A robot's turret has an open cable tray on one side, and we need 1,500 lids a year to keep dust and fingers out of it. Taking the swivel axis as datum, in mm, the flat rim lies between arcs of radius 101 and 218, from y −203 to 88, and ends at x −54. It has M5 threads at (−62, −194), (−134, −189), (−196, −76), (−195, 80), (−106, 80) and (−98, −48). A lifting bracket stands on top of the lid. Its two M10 screws go down into the tray at (−78, −130) and (−78, −150), and it pulls up with 1.4 kN. Four motor leads leave through a grommet for a 28 mm hole at (−172, 57).

Since the rim is flat, the lid can be a flat blank: 2 mm DC01, laser cut with all its holes and powder coated. No bend or tool is needed.

The outline follows the tray's rim, so no edge stands out to catch a sleeve. The six screw holes are 5.5 mm. The longest gap between screws is 156 mm, and a bead of liquid gasket seals the rim between them.

The bracket's screws pass through two 11 mm holes into the tray. The lifting force therefore goes from bracket to casting, and the sheet is only clamped between them. The price is that the bracket must come off before the lid does.

The part in FreeCAD (millimetres):

```python
"""Tray lid."""

import math
import FreeCAD as App
import Part
from FreeCAD import Vector


def polar(r, angle, centre=(0, 0)):
    return Vector(centre[0] + r * math.cos(math.radians(angle)), centre[1] + r * math.sin(math.radians(angle)), 0)


SHEET = 2
TRAY = [(-60, -197, 8), (-60, -100, 8), (0, 0, -99), (-106, 78, 12), (-194, 78, 12), (0, 0, 220), (-125, -185, 20)]
CLEAR = {3: 3.4, 4: 4.5, 5: 5.5, 6: 6.6, 8: 9, 10: 11, 16: 18}
GROMMET = (-172, 57)
LID_SPOTS = [(-62, -194), (-134, -189), (-196, -76), (-195, 80), (-106, 80), (-98, -48)]
BRACKET_SPOTS = [(-78, -130), (-78, -150)]


def contour(circles, grow=0):
    """The face inside an outline of circles, grown all round."""
    circles = [(u, v, r + grow) for u, v, r in circles]
    normals = [math.degrees(math.atan2(b[1] - a[1], b[0] - a[0]) - math.acos((a[2] - b[2]) / math.dist(a[:2], b[:2]))) for a, b in zip(circles, circles[1:] + circles[:1])]
    edges = []
    for k, (u, v, r) in enumerate(circles):
        come, go, after = normals[k - 1], normals[k], circles[(k + 1) % len(circles)]
        sweep = (go - come) % 360 if r > 0 else -((come - go) % 360)
        if r:
            edges.append(Part.Arc(*(polar(r, come + sweep * t, (u, v)) for t in (0, 0.5, 1))).toShape())
        edges.append(Part.LineSegment(polar(r, go, (u, v)), polar(after[2], go, after[:2])).toShape())
    return Part.Face(Part.Wire(edges))


lid = contour(TRAY, -2.2).extrude(Vector(0, 0, SHEET))
holes = []
for spots, d in ((LID_SPOTS, CLEAR[5]), (BRACKET_SPOTS, CLEAR[10]), ([GROMMET], 28)):
    for x, y in spots:
        holes.append(Part.makeCylinder(d / 2, SHEET, Vector(x, y, 0)))
lid = lid.cut(holes)

result = lid
Part.show(result)
```
